Background: a 5.3 g lithium pouch cell lies in the belly of a toy drone that gets flown into walls and dropped.

Requirements, measured from the point of the bay's floor below the middle of the pouch:
- hold the cell to the floor in any attitude, and soften a hard landing
- pouch 17 mm wide and 21.5 mm long, its underside flat over 13.4 mm of the width and 1 mm above the floor
- two rows of air slots cross the floor, from 5.5 to 8.5 mm in front of the middle and the same behind; keep them open
- ribs in front and a wall behind take the cell's push in a crash
- fitted by hand, with no curing time
- 200,000 a year

A strip of EVA foam with adhesive on both faces does the holding and the cushioning in one step, and needs no glue pot at the bench. It is cut on a steel-rule die.

At 1 mm thick it fills the gap under the pouch. Its 10 mm length ends 0.5 mm short of each row of slots, so air can still pass. The 14 mm width stays inside the pouch's 17 mm.

That gives about 130 mm² of adhesive on the pouch's flat underside. With the drone upside down the cell's weight is 0.05 N, or 0.4 kPa on the pad. The crash push along the bay goes to the ribs and the wall. Corners are rounded to 1 mm.

The model, in CadQuery:

```python
"""Cell pad."""

import cadquery as cq

PAD_W, PAD_L, PAD_T = 14, 10, 1
DIE_CUT_R = 1

result = (
    cq.Workplane("XY")
    .rect(PAD_W, PAD_L)
    .extrude(PAD_T)
    .edges("|Z")
    .fillet(DIE_CUT_R)
)
```
